This is the main member of a drill rig's inner boom, bent by up to 45 kNm in the upright plane. Distances run outward from the boom's root pivot. Two side plates, 140 mm apart inside, carry the pivot and lap onto the member as far as 265 mm out. A welded pivot boss, 100 mm in diameter, crosses it 325 mm out and 30 mm above its axis. Two elbow plates stand round it, the outer one between 1,870 and 1,885 mm. Three 28 mm hoses, six of 14 mm and some thin cables must run inside it, past the boss. The rig works outdoors; forty are built a year.

Hoses inside and side plates 140 mm apart both ask for a box, so this is hollow section, 200 x 140 x 8 mm in S355, sawn to length and drilled. No seam has to be welded if a mill rolls it to order: the stock sizes beside it are 200 x 120 and 200 x 150, and forty rigs need only 71 m a year. Failing that, two channels pressed from 8 mm S355MC plate to an inside radius of 8 mm, and welded right through along the middle of the sides, give the same section, once the seams are ground flush where the side plates and the elbow plates sit.

The height serves the hoses as well as the strength. The boss reaches 20 mm below the axis, and the tube's floor lies 92 mm below it, which leaves a way 72 mm high and 124 mm wide.

The weakest section is at the boss hole, 100.4 mm through both sides. Without counting the boss, the modulus there is about 210 cm³, so 45 kNm gives 215 MPa, against a yield of 355.

The tube runs from 130 to 1,900 mm. It laps 135 mm into the side plates and ends 15 mm past the outer elbow plate, which leaves an edge to weld to.

The model, in OpenSCAD:

```openscad
// Boom tube, stood on end: z runs outward from the root pivot, and x is up.
// ROCKER_PIVOT is the boss's place, with its distance outward as a negative number.

$fn = 96;

BOSS_WALL = 20;
WELD_GAP = 0.4;
BOOM_TUBE = [200, 140, 8];
BOOM_END = 1900;
TUBE_START = 130;
ROCKER_PIVOT = [-325, 30];

eps = 0.01;

// A rectangle about the origin, with corners of radius r.
module frame_of(wide, high, r) {
    offset(r = r)
        square([wide - 2 * r, high - 2 * r], center = true);
}

// Hollow section along z.
module box_tube(size, start, end) {
    wide = size[0];
    high = size[1];
    wall = size[2];
    translate([0, 0, start])
        difference() {
            linear_extrude(end - start)
                frame_of(wide, high, 2 * wall);
            translate([0, 0, -eps])
                linear_extrude(end - start + 2 * eps)
                    frame_of(wide - 2 * wall, high - 2 * wall, wall);
        }
}

difference() {
    box_tube(BOOM_TUBE, TUBE_START, BOOM_END);
    translate([ROCKER_PIVOT[1], 0, -ROCKER_PIVOT[0]])
        rotate([90, 0, 0])
            cylinder(d = 60 + 2 * BOSS_WALL + WELD_GAP, h = 2 * BOOM_TUBE[1], center = true);
}
```
